The lid of a granulator has a flat flange, 16 mm thick, that runs out 175 mm from the foot of an upright chute wall, and three clamp bolts pull it down with 20 kN each, 30 mm beyond its edge. Six stiffeners per machine, 150 a year, tie flange and wall together, four here and two on the like flange on the hinge side; taking the corner between the wall's outer face and the flange's top as datum, the wall is flat up to 186 mm and then bends outward. Where a stiffener stands next to a clamp, the nearest edge of the clamp's fork is 52 mm from its middle plane.

Each clamp pulls beyond the flange's edge, so it tries to tip the flange about that edge: 20 kN × 30 mm = 600 N m. A web in the corner passes this to the wall.

I use 16 mm S235 plate, 162 mm along the flange and 182 mm up the wall. Even if one rib took a whole clamp's moment, the stress at the wall would be 600 000 / (15.9 × 182² / 6) = 7 MPa.

Its height ends just below the wall's bend, so the edge lies on flat metal and the weld has no gap to fill. At the flange it stops 13 mm short of the rim, which leaves room to carry the weld round the toe. The outer corner is cut back in two slopes, as metal there would carry little.

With four straight edges and no holes, it comes off the plate cutter ready to weld, and the one shape serves in all six places.

The part in OpenSCAD (millimetres):

```openscad
// Rib. x runs out along the flange and y up the wall; their corner, the brief's datum, lies at (CHUTE_U, LID_FLOOR).

$fn = 96;

T16 = 15.88;
SPLIT = 50;
CHUTE_U = 230;
LID_FLOOR = SPLIT + T16;
RIB = [[CHUTE_U, LID_FLOOR], [392, LID_FLOOR], [335, 187], [CHUTE_U, 248]];

linear_extrude(height = T16)
    polygon(RIB);
```
